Two of these posts hold a pair of 6 mm plates parallel and in line, 36 mm apart face to face, in a robot's belt drive. One plate carries a gearmotor and the other the bearing at the end of its shaft; both have 10 mm holes, reamed through the pair in one clamping, 66 mm apart. Three M5 bolts, each in a 36 mm sleeve between the plates, clamp the pair to the robot's side plate. When the belt is drawn tight, one plate is pushed and the posts drag the other along, with up to 140 N on each post. The motor's plate must come away by hand so that pulley and belt can go in, while the posts stay in the bearing's plate. A pulley flange of 51 mm diameter turns between the plates, its centre 37 mm from the post's axis. Nothing may stand beyond the plates' outer faces. Forty are needed a year, for dry indoor use.

The post has to set a gap and an alignment, and let go at one end only. I turn it from 14 mm aluminium bar with a 10 mm spigot on each end. The shoulders, 36 mm apart, set the gap at the posts, as the sleeves do at the bolts, so no separate spacer is needed here.

The two spigots differ. One is 10.04 mm and presses into the bearing's plate for good. The other is 9.98 mm and slides into the motor's plate by hand, with 0.02 mm of play. Both are 5.5 mm long, so they end 0.5 mm inside the 6 mm plates, and both have a 0.5 mm lead-in.

If the pressed end took all the bending, 140 N × 39 mm on a 10 mm spigot (98 mm³) would give 56 MPa, well within 6061-T6. The 14 mm body leaves a 2 mm shoulder all round and clears the pulley's flange by about 4.5 mm.

The part in CadQuery (millimetres):

```python
"""Drive post."""

import cadquery as cq

PLATE_Y = 115
MOTOR_Y = 67
DRIVE_POST_D = 14
POST_SPIGOT = (10, 5.5)
SLIDE_T = 6

DRIVE_GAP = PLATE_Y - MOTOR_Y - 2 * SLIDE_T
POST_SLIP, POST_PRESS = POST_SPIGOT[0] / 2 - 0.01, POST_SPIGOT[0] / 2 + 0.02  # f7 in the motor plate, pressed into the bearing plate
DRIVE_POST = [
    (POST_SLIP - 0.5, -POST_SPIGOT[1]),
    (POST_SLIP, 0.5 - POST_SPIGOT[1]),
    (POST_SLIP, 0),
    (DRIVE_POST_D / 2, 0),
    (DRIVE_POST_D / 2, DRIVE_GAP),
    (POST_PRESS, DRIVE_GAP),
    (POST_PRESS, DRIVE_GAP + POST_SPIGOT[1] - 0.5),
    (POST_PRESS - 0.5, DRIVE_GAP + POST_SPIGOT[1]),
]

result = (
    cq.Workplane("XZ")
    .polyline([*DRIVE_POST, (0, DRIVE_POST[-1][1]), (0, DRIVE_POST[0][1])])
    .close()
    .revolve(360, (0, 0, 0), (0, 1, 0))
)
```
